Between the low-voltage and high-voltage windings of each coil in an oil-filled 10 kV transformer, a 12 mm gap has to withstand 28 kV for one minute and a 75 kV impulse; this part divides it, and leaves an oil duct 5 mm deep on each side, kept open by sticks 8 mm wide. The inner winding is a rounded rectangle 180 × 244 mm with 67 mm corners, 450 mm high, and has a lead bar 40 mm wide and 5 mm thick up the middle of its front end and on out at the top; the outer winding is 204 × 273 mm inside with 79 mm corners, 420 mm high, and its centre lies 2.5 mm further forward. At the rear a lead in 1.3 mm of paper rises out of its top, 2.8 mm outside its inner face. Both stand at mid-height between wooden blocks 470 mm apart, in oil of up to 100 °C, and 4,500 barriers are needed a year.

The gap has to insulate and cool at once. Two ducts of 5 mm leave 12 − 10 = 2 mm for solid insulation, so the barrier is a thin closed tube, wound from insulating sheet over the sticks that already stand on the inner winding.

Inside it measures 190 × 259 mm, with corners of 72 mm, 5 mm more than the winding's, so the duct keeps its depth along the sides and round the rear corners. The front end is set out by a further 5 mm. Without that, the tube would lie on the lead bar and shut the duct there.

It takes the full 470 mm between the blocks. That is 25 mm past the outer winding and 10 mm past the inner one at each end, so a discharge round the edge from winding to winding must travel at least 25 + 2 + 10 = 37 mm, against 12 mm straight across. Two leads pass the upper edge and shorten this. From the outer winding to the lead bar, which stands 5 mm inside the tube, it is 25 + 2 + 5 = 32 mm. From the outer winding's lead, 5 + 2.8 = 7.8 mm outside the tube, to the inner winding it is 7.8 + 2 + 10 = 19.8 mm, besides the lead's own paper. Both are still longer than the way straight across.

The model, in OpenSCAD:

```openscad
// Main barrier.

$fn = 192;

BAR_T = 5;
EYE_X = 126;
EYE_Y = 182;
EYE_R = 40;
BARRIER = [32, 34, 1, BAR_T];  // near, far, ducts, bulge
PACK_H = 470;
END_DUCT = 4;

near = BARRIER[0];
far = BARRIER[1];
ducts = BARRIER[2];
bulge = BARRIER[3];

module rounded_rectangle(x, y, r) {
    offset(r = r)
        square([x - 2 * r, y - 2 * r], center = true);
}

module outline(distance) {
    rounded_rectangle(
        EYE_X + 2 * distance,
        EYE_Y + 2 * (distance + ducts * END_DUCT) + bulge,
        EYE_R + distance
    );
}

translate([0, -bulge / 2, 0])
    linear_extrude(height = PACK_H)
        difference() {
            outline(far);
            outline(near);
        }
```
